Top of a model-car servo: it closes the gear room, holds the upper ends of shaft and pins, and mounts the servo. Datum: centre of the 20 × 40 mm body, at the lugs' seat on the chassis; y points to the output.

- Chassis screws on 48 × 10 mm, in 4.5 mm grommets.
- Locates on a deck rim 18.2 × 38.2 mm, z −4.7 to −3.8.
- Its lower edge presses a 0.7 mm seal ring to 0.5 mm against the centre case, z −5.2 to −4.7.
- Bearing 6 × 10 × 2.5 at y 10, from z 6; 200 N sideways. Above it, a 6 × 0.8 O-ring on the 5.99 mm shaft.
- Bushes 3.4 × 2 mm at y −1 and −10, from z 5.9.
- Output gear 17.1 mm across, z −0.8 to 3.2. Its 2.4 mm wide dog, radius 4.8 to 7.2, z 3.2 to 5.6, must stop at ±90° from +y under 1.4 N m.
- Four M2 thread-forming screws at (±7.4, ±17.4), tips at z 2.1.
- Gear centres may close by 0.06 mm; moulded holes wander within 0.13 mm.
- Horn hub turns at z 10.4. Spray; 20,000 a year.

The shape is complex and the volume suits a mould, so the cover is PA6-GF30. Moulded seats would wander more than the gear centres allow. Rim register, bearing seat and bush seats are therefore moulded with 0.15 mm of stock, and the room round the output gear with the 0.08 mm or less that its draft leaves; all are milled in one set-up.

Round the output gear the wall is cut straight to 17.5 mm, 0.2 mm clear of the teeth. About 1.1 mm of wall remains, inside a barrel 19.8 mm across.

The O-ring's room is 7.3 mm across, which squeezes the 0.8 mm cord by 0.145 mm, or 18%. Two cored blocks meet the dog face to face at ±90°.

The lugs are 2.5 mm thick, each with a sloping rib, and their slots open to the ends. The four screws cut their threads in blind corner posts, so no screw hole reaches the outside. The boss ends 0.1 mm below the horn hub.

The part in FreeCAD (millimetres):

```python
"""Gear cover. z = 0 lies 28 mm below the lugs' seat; x and y are as in the brief."""

import math

import FreeCAD as App
import Part
from FreeCAD import Vector

WIDTH, LENGTH, CORNER_R = 20, 40, 1.5
DRAFT = 0.6
SHOW_DRAFT = 2
BASE_H = 3.3
SEAM = 0.5
CASE_H = 19
CASE_Z = BASE_H + SEAM
DECK_Z = CASE_Z + CASE_H
COVER_Z = DECK_Z + SEAM
SEAL_INSET = 0.9
SEAL_CORNER_R = 1.2
PILOT_PLAY = 0.05
LEAD_IN = 0.3
INSIDE_R = 0.4
REGISTER_PLAY = 0.01
SCREW_X, SCREW_Y = 7.4, 17.4
SCREWS = [(sx * SCREW_X, sy * SCREW_Y) for sx in (-1, 1) for sy in (-1, 1)]
SCREW_PILOT = 1.7
# gears: module, teeth
SECOND_PINION, THIRD_WHEEL = (0.4, 10), (0.4, 35)
THIRD_PINION, OUTPUT_WHEEL = (0.5, 11), (0.5, 33)


def pitch_r(gear):
    module, teeth = gear
    return module * teeth / 2


OUTPUT_Y = 10
MIDDLE_Y = OUTPUT_Y - pitch_r(OUTPUT_WHEEL) - pitch_r(THIRD_PINION)
END_Y = MIDDLE_Y - pitch_r(THIRD_WHEEL) - pitch_r(SECOND_PINION)
DECK_T = 1.4
FLOOR_Z = DECK_Z + DECK_T
SEAT_PROUD = 0.1  # a pinion's end stands out of its wheel and takes the thrust
UPPER_BEARING = (6, 10, 2.5)
UPPER_BEARING_Z = 34
UPPER_SEAT_D = UPPER_BEARING[1] - 0.04
STOP_W = 2.4
STOP_Z, STOP_INNER_X, STOP_BACK, STOP_CORE_X, STOP_CORE_W = 31.6, 4.3, 4.6, 6.4, 1.2
COVER_BUSH_D = 3.4
BUSH_H, BUSH_PRESS, BUSH_WALL = 2, 0.035, 0.85
UPPER_BUSH_Z = UPPER_BEARING_Z - SEAT_PROUD
COVER_SEATS = [(MIDDLE_Y, UPPER_BUSH_Z), (END_Y, UPPER_BUSH_Z)]
LUG_Z, LUG_T, OVER_LUGS, LUG_CORNER_R, COVE_R, COVE_H = 28, 2.5, 53, 1, 1, 1.6
MOUNT_X, MOUNT_Y, MOUNT_D, MOUNT_SLOT = 10, 48, 4.5, 3.2  # standard servo mounting pattern
LUG_TOP = LUG_Z + LUG_T
STEP_Z, STEP_INSET, STEP_CORNER_R = 31.8, 0.25, 0.6
SHELF_Z, HUMP_Z, HUMP_W, HUMP_END = 33, 36.8, 18.3, -19.1
NOSE_FOOT, NOSE_TOP, BARREL_R, BARREL_BLEND, EDGE_R = -14.6, -12.4, 9.9, 3, 0.3
RIB_T, RIB_TOE, RIB_TOP = 1.2, 26.3, 32.8
RINGS, RING_DEPTH, RINGS_W, STRIP_W = (9.3, 11.7, 14.2), 0.4, 17, 5
BOSS_R, BOSS_FOOT_R, BOSS_FOOT, BOSS_Z, BOSS_DISH_R, BOSS_DISH = 6.9, 7.6, 37.1, 38.3, 5.6, 0.25
LABEL_W, LABEL_FROM, LABEL_TO, LABEL_CLIP, LABEL_T = 16.6, -11.8, -2.5, 1.5, 0.1
COVER_WALL, LOW_CEILING, CEILING = 1.1, 30.7, 35.5
BARREL_ROOM_R, HUMP_ROOM_W, HUMP_ROOM_END, CORNER_BOSS_R = 8.75, 16.1, -15.5, 1.8
WALL_R, ROOM_CORNER_R, NOSE_BACK_R, ROOT_R = 0.6, 0.8, 1, 0.3  # between walls, in plan, behind the foot of the nose, and at the roots of bosses
SHAFT_SEAL_D = 7.3
SHAFT_SEAL_H = 0.95
SHAFT_HOLE = 6.3
LIP_T = 0.8


def lean(height, angle=DRAFT):
    """How far a drafted wall leans in over height."""
    return height * math.tan(math.radians(angle))


def rectangle(width, length, corner_r=0, x=0, y=0):
    """The corners of a rectangle about (x, y)."""
    return [(x + sx * width / 2, y + sy * length / 2, corner_r) for sx, sy in ((-1, -1), (1, -1), (1, 1), (-1, 1))]


def outline(inset, corner_r):
    """The plan of the case, drawn in by inset."""
    return rectangle(WIDTH - 2 * inset, LENGTH - 2 * inset, corner_r)


def wire(corners, z=0, inset=0):
    """A closed wire round anticlockwise corners (x, y, radius if any), drawn in by inset."""
    points = [Vector(x, y, z) for x, y, *_ in corners]
    bends = []
    for i, (_, _, *radius) in enumerate(corners):
        before = (points[i] - points[i - 1]).normalize()
        after = (points[(i + 1) % len(points)] - points[i]).normalize()
        inward = after - before
        turn = before.cross(after).z
        corner = points[i] + inward * (inset / turn)
        r = radius[0] - inset * math.copysign(1, turn) if radius and radius[0] else 0
        half = before.getAngle(after) / 2
        reach = r * math.tan(half)
        inward.normalize()
        middle = corner + inward * (r * (1 / math.cos(half) - 1))
        bends.append((corner - before * reach, middle, corner + after * reach))
    edges = []
    for (start, middle, end), following in zip(bends, bends[1:] + bends[:1]):
        if (end - start).Length > 1e-6:
            edges.append(Part.Arc(start, middle, end).toShape())
        edges.append(Part.LineSegment(end, following[0]).toShape())
    return Part.Wire(edges)


def drafted(corners, z, height, angle=DRAFT):
    """A plan, extruded up or down from the level z, its walls leaning in by angle."""
    return Part.makeLoft([wire(corners, z), wire(corners, z + height, lean(abs(height), angle))], True, True)


def across(corners, width):
    """A bar along x, centred, on corners (y, z, radius if any)."""
    face = Part.Face(wire(corners))
    face.Placement = App.Placement(Vector(-width / 2, 0, 0), App.Rotation(Vector(1, 1, 1), 120))
    return face.extrude(Vector(width, 0, 0))


def turned(corners, seam=0):
    """Corners (r, z, radius if any) revolved round the output shaft, from the angle seam."""
    face = Part.Face(wire(corners))
    upright = App.Rotation(Vector(0, 0, 1), seam) * App.Rotation(Vector(1, 0, 0), 90)
    face.Placement = App.Placement(Vector(0, OUTPUT_Y, 0), upright)
    return face.revolve(Vector(0, OUTPUT_Y, 0), Vector(0, 0, 1), 360)


def label_plan(margin=0):
    x = LABEL_W / 2 + margin
    low, high = LABEL_FROM - margin, LABEL_TO + margin
    return [(-x, low, 0.5), (x, low, 0.5), (x, high - LABEL_CLIP, 0.5), (x - LABEL_CLIP, high, 0.5),
            (-x + LABEL_CLIP, high, 0.5), (-x, high - LABEL_CLIP, 0.5)]


def cover_skin():
    """The gear cover before it is hollowed."""
    cutter = across([(-LENGTH, SHELF_Z), (NOSE_FOOT, SHELF_Z, WALL_R), (NOSE_TOP, HUMP_Z), (NOSE_TOP, BOSS_Z), (-LENGTH, BOSS_Z)], 2 * WIDTH)

    height = HUMP_Z - LUG_TOP
    hump = drafted(rectangle(HUMP_W, OUTPUT_Y - HUMP_END, STEP_CORNER_R, 0, (HUMP_END + OUTPUT_Y) / 2), LUG_TOP, height, SHOW_DRAFT / 2)
    barrel = turned([(0, LUG_TOP), (BARREL_R, LUG_TOP), (BARREL_R - lean(height, SHOW_DRAFT), HUMP_Z), (0, HUMP_Z)], -90)
    hump = hump.fuse(barrel).removeSplitter()
    hump = hump.makeFillet(BARREL_BLEND, [e for e in hump.Edges if e.BoundBox.ZLength > 1 and 0 < e.CenterOfMass.y < OUTPUT_Y - 1])
    hump = hump.cut(cutter)
    hump = hump.makeFillet(EDGE_R, [e for e in hump.Edges if e.BoundBox.ZMin > SHELF_Z - 0.01
                                    and not (abs(e.CenterOfMass.y - NOSE_FOOT) < WALL_R and abs(e.CenterOfMass.x) < 1)])

    floor, wall = HUMP_Z - RING_DEPTH, 0.15
    rings = [turned([(inner + 2 * wall, HUMP_Z + 0.05), (outer - wall, floor), (outer + wall, HUMP_Z + RING_DEPTH)], -90)
             for inner, outer in zip(RINGS, RINGS[1:])]
    # the outer rings stop at a rim along each side
    between_rims = drafted(rectangle(RINGS_W - 2 * lean(RING_DEPTH, SHOW_DRAFT), LENGTH), floor - RING_DEPTH, 4 * RING_DEPTH, -SHOW_DRAFT)
    grooves = rings[0].fuse(rings[1]).common(between_rims)
    grooves = grooves.fuse(turned([(BOSS_FOOT_R, BOSS_FOOT), (BOSS_FOOT_R + wall, HUMP_Z - 0.05), (RINGS[0] - wall, floor),
                                   (RINGS[0] + wall, HUMP_Z + RING_DEPTH), (BOSS_FOOT_R, HUMP_Z + RING_DEPTH)], -90))
    grooves = grooves.cut(Part.makeBox(STRIP_W, WIDTH, 2, Vector(-STRIP_W / 2, OUTPUT_Y - WIDTH, HUMP_Z - 1)))
    grooves = grooves.cut(Part.makeBox(LENGTH, WIDTH, 2, Vector(-LENGTH / 2, LABEL_TO + 0.5 - WIDTH, HUMP_Z - 1)))

    # lugs, with a cove under each
    lugs = rectangle(WIDTH, OVER_LUGS, LUG_CORNER_R)
    skin = drafted(lugs, LUG_Z, -COVE_H).fuse(drafted(lugs, LUG_Z, LUG_T))
    for side in (-1, 1):
        skin = skin.cut(across(rectangle(WIDTH, WIDTH, COVE_R, side * (LENGTH + WIDTH + 0.1) / 2, LUG_Z - WIDTH / 2), 2 * WIDTH))
    # skirt, step and hump
    skirt = drafted(outline(0, CORNER_R), LUG_Z, COVER_Z - LUG_Z)
    step = drafted(outline(STEP_INSET, STEP_CORNER_R), LUG_TOP, STEP_Z - LUG_TOP, SHOW_DRAFT)
    step = step.makeFillet(EDGE_R, [e for e in step.Edges if e.BoundBox.ZMin > STEP_Z - 0.01])
    skin = skin.fuse(skirt).removeSplitter()
    skin = skin.fuse(step).removeSplitter()
    skin = skin.fuse(hump).removeSplitter()
    # bearing boss on its foot, and the rings round it
    boss = turned([(0, CEILING), (RINGS[0] - 1, CEILING), (RINGS[0] - 1, HUMP_Z), (BOSS_FOOT_R, BOSS_FOOT), (BOSS_R + 0.1, BOSS_FOOT),
                   (BOSS_R, BOSS_Z, EDGE_R), (BOSS_DISH_R, BOSS_Z), (BOSS_DISH_R - BOSS_DISH, BOSS_Z - BOSS_DISH), (0, BOSS_Z - BOSS_DISH)])
    skin = skin.fuse(boss).removeSplitter()
    skin = skin.cut(grooves)
    skin = skin.cut(Part.Face(wire(label_plan(0.1), HUMP_Z - LABEL_T)).extrude(Vector(0, 0, 1)))
    # a rib on each lug
    ribs = [across([(side * RIB_TOE, LUG_TOP), (-side * (HUMP_END + 0.5), LUG_TOP), (-side * (HUMP_END + 0.5), RIB_TOP), (-side * HUMP_END, RIB_TOP)], RIB_T)
            for side in (-1, 1)]
    return skin.multiFuse(ribs).removeSplitter()


def mounting_slots():
    r, half = MOUNT_D / 2, MOUNT_SLOT / 2
    neck = math.sqrt(r ** 2 - half ** 2)
    points = [Vector(half, neck, 0), Vector(half, MOUNT_D, 0), Vector(-half, MOUNT_D, 0), Vector(-half, neck, 0)]
    arc = Part.Arc(points[-1], Vector(0, -r, 0), points[0]).toShape()
    slot = Part.Face(Part.Wire([arc] + Part.makePolygon(points).Edges)).extrude(Vector(0, 0, LUG_T))
    slots = []
    for x in (-MOUNT_X / 2, MOUNT_X / 2):
        for y, angle in ((MOUNT_Y / 2, 0), (-MOUNT_Y / 2, 180)):
            placed = slot.copy()
            placed.Placement = App.Placement(Vector(x, y, LUG_Z), App.Rotation(Vector(0, 0, 1), angle))
            slots.append(placed)
    return slots


def stops():
    """Two cored blocks between bearing boss and wall, which the dog meets flat"""
    front = STOP_W / 2 - 0.02
    height = CEILING - STOP_Z
    block = drafted(rectangle(WIDTH / 2, STOP_BACK - front, 0, STOP_INNER_X + WIDTH / 4, OUTPUT_Y - (front + STOP_BACK) / 2), CEILING, -height)
    core = drafted(rectangle(WIDTH / 2, STOP_CORE_W, INSIDE_R, STOP_CORE_X + WIDTH / 4, OUTPUT_Y - STOP_BACK + COVER_WALL + STOP_CORE_W / 2),
                   CEILING, -height, -DRAFT)
    r = UPPER_BEARING[1] / 2 + PILOT_PLAY
    bearing = Part.makeCone(r + lean(height), r, height, Vector(0, OUTPUT_Y, STOP_Z))
    stop = block.cut(core).cut(bearing)
    return [stop, stop.mirror(Vector(0, 0, 0), Vector(1, 0, 0))]


def bare_room():
    """The inside of the cover's walls, rounded wherever two of them meet"""
    hump = drafted(rectangle(HUMP_ROOM_W, OUTPUT_Y - HUMP_ROOM_END, ROOM_CORNER_R, 0, (HUMP_ROOM_END + OUTPUT_Y) / 2), FLOOR_Z, CEILING - FLOOR_Z)
    slope = (NOSE_TOP - NOSE_FOOT) / (HUMP_Z - SHELF_Z)
    foot = NOSE_FOOT + COVER_WALL - slope * COVER_WALL
    hump = hump.cut(across([(-LENGTH, SHELF_Z - COVER_WALL), (foot, SHELF_Z - COVER_WALL, NOSE_BACK_R), (NOSE_TOP + COVER_WALL, HUMP_Z), (-LENGTH, HUMP_Z)], 2 * WIDTH))
    top = [e for e in hump.Edges if e.BoundBox.ZMin > CEILING - 0.01]
    hump = hump.makeFillet(ROOM_CORNER_R, [min(top, key=lambda e: e.CenterOfMass.y)])
    hump = hump.makeFillet(WALL_R, [e for e in hump.Edges if e.BoundBox.ZMin > LOW_CEILING and abs(e.CenterOfMass.x) > 1])

    # round the teeth of the output gear the barrel is cut straight, true to the bearing seat
    barrel = turned([(0, FLOOR_Z), (BARREL_ROOM_R, FLOOR_Z), (BARREL_ROOM_R, STOP_Z), (BARREL_ROOM_R - lean(STOP_Z - FLOOR_Z), STOP_Z),
                     (BARREL_ROOM_R - lean(CEILING - FLOOR_Z), CEILING, WALL_R), (0, CEILING)], -90)

    # a round post at each case screw, run out into the corner behind it
    x, y = WIDTH / 2 - COVER_WALL, LENGTH / 2 - COVER_WALL
    post_x, post_y = SCREW_X - CORNER_BOSS_R, SCREW_Y - CORNER_BOSS_R
    quarter = [(x, post_y, ROOM_CORNER_R), (post_x, post_y, CORNER_BOSS_R), (post_x, y, ROOM_CORNER_R)]
    corners = quarter + [(-a, b, r) for a, b, r in reversed(quarter)]
    corners += [(-a, -b, r) for a, b, r in quarter] + [(a, -b, r) for a, b, r in reversed(quarter)]
    low = drafted(corners, FLOOR_Z, LOW_CEILING - FLOOR_Z)
    low = low.makeFillet(WALL_R, [e for e in low.Edges if e.BoundBox.ZMin > LOW_CEILING - 0.01])
    return low.multiFuse([hump, barrel]).removeSplitter()


def cover_room():
    """The gear room, with bearing seat, bush pockets, stops and screw holes"""
    room = bare_room()
    # rebate that pilots on the deck
    rebate = wire(outline(SEAL_INSET - REGISTER_PLAY, SEAL_CORNER_R), COVER_Z)
    room = room.fuse(Part.Face(rebate).extrude(Vector(0, 0, FLOOR_Z - COVER_Z))).removeSplitter()
    # bosses, and the spine between them
    bush_boss_r = COVER_BUSH_D / 2 + BUSH_WALL
    bosses = []
    for y, r, seam in ((OUTPUT_Y, UPPER_BEARING[1] / 2 + COVER_WALL, -90), (MIDDLE_Y, bush_boss_r, 90), (END_Y, bush_boss_r, 90)):
        boss = Part.makeCylinder(r, CEILING - UPPER_BEARING_Z, Vector(0, y, UPPER_BEARING_Z))
        boss.rotate(Vector(0, y, 0), Vector(0, 0, 1), seam)
        bosses.append(boss)
    for boss in bosses:
        room = room.cut(boss)
    room = room.cut(Part.makeBox(LIP_T, OUTPUT_Y - END_Y, 1.2, Vector(-LIP_T / 2, END_Y, CEILING - 1.2))).removeSplitter()
    ceiling = [e for e in room.Edges if e.BoundBox.ZMin > CEILING - 0.01]
    room = room.makeFillet(ROOT_R, [e for e in ceiling if e.CenterOfMass.y > END_Y and all(abs(v.X) < HUMP_ROOM_W / 2 - 1 for v in e.Vertexes)])
    # bearing seat, seal room and shaft hole
    r, top = UPPER_SEAT_D / 2, UPPER_BEARING_Z + UPPER_BEARING[2]
    seat = turned([(0, UPPER_BEARING_Z), (r + LEAD_IN, UPPER_BEARING_Z), (r, UPPER_BEARING_Z + LEAD_IN), (r, top), (SHAFT_SEAL_D / 2 + 0.2, top),
                   (SHAFT_SEAL_D / 2, top + 0.2), (SHAFT_SEAL_D / 2, top + SHAFT_SEAL_H), (SHAFT_HOLE / 2, top + SHAFT_SEAL_H),
                   (SHAFT_HOLE / 2, BOSS_Z), (0, BOSS_Z)])
    room = room.fuse(seat).removeSplitter()
    for stop in stops():
        room = room.cut(stop)
    # bush seats and screw holes
    holes = [Part.makeCylinder((COVER_BUSH_D - BUSH_PRESS) / 2, BUSH_H, Vector(0, y, z)) for y, z in COVER_SEATS]
    pilot_r, depth = SCREW_PILOT / 2 + 0.03, LOW_CEILING - FLOOR_Z
    holes += [Part.makeCone(pilot_r, pilot_r - lean(depth), depth, Vector(x, y, FLOOR_Z)) for x, y in SCREWS]
    return room.multiFuse(holes).removeSplitter()


def make_gear_cover():
    cover = cover_skin()
    for slot in mounting_slots():
        cover = cover.cut(slot)
    return cover.cut(cover_room()).removeSplitter()


result = make_gear_cover()
Part.show(result)
```
